Cabinet doors on a site robot breathe through louvres, and the air outside is full of dust. This part cleans the air on the inside of one door leaf.

- Fifteen openings, each 56 x 18, in three columns 93 apart and five rows 45 apart.
- From the middle of that pattern, a bolt case stands 135 to one side, near the lower corner.
- The doorway's edge is 145 below the middle.
- Air must not get round the edge.
- The door swings and slams; nothing hard may come loose inside.
- It is replaced when clogged.
- 400 a year for new machines.

One mat over all fifteen openings is quicker to change than fifteen small ones, and has only one edge to seal. The openings together span 242 x 198. I add 8 all round, which gives a rim to bond to the door, and get 258 x 214. That leaves 6 to the bolt case and 38 to the doorway's edge.

The material is 5 mm felt, cut flat from sheet. It lets air through, holds dust in its depth, and does no harm if a corner comes loose. The corners are rounded to 5, because square corners of felt are the first to lift.

CAD program (FreeCAD, mm):

```python
"""Door filter. The origin is the middle of the door leaf, on its inside face, 280 above the middle of the openings; y is up, and the felt lies toward -z, into the cabinet."""

import FreeCAD as App
import Part
from FreeCAD import Vector

LOUVRE_L = 56
LOUVRE_W = 18
LOUVRE_PITCH = 93
LOUVRE_ROW = 42
FILTER_T, FILTER_LAP = 5, 8  # felt behind the louvres
DOOR_Z0 = 745
DOOR_Z1 = 1625
DOOR_H = DOOR_Z1 - DOOR_Z0


def louvre_grid(columns, rows, y, pitch=LOUVRE_PITCH, row=LOUVRE_ROW, x=0):
    return [(x + pitch * (i - (columns - 1) / 2), y + row * (k - (rows - 1) / 2)) for i in range(columns) for k in range(rows)]


DOOR_LOUVRES = louvre_grid(3, 5, 160 - DOOR_H / 2, row=45)
hoods = DOOR_LOUVRES

(x0, y0), (x1, y1), over = min(hoods), max(hoods), (LOUVRE_L / 2 + FILTER_LAP, LOUVRE_W / 2 + FILTER_LAP)
felt = Part.makeBox(x1 - x0 + 2 * over[0], y1 - y0 + 2 * over[1], FILTER_T, Vector(x0 - over[0], y0 - over[1], -FILTER_T))
felt = felt.makeFillet(5, [e for e in felt.Edges if e.BoundBox.ZLength > FILTER_T / 2])

result = felt
Part.show(result)
```
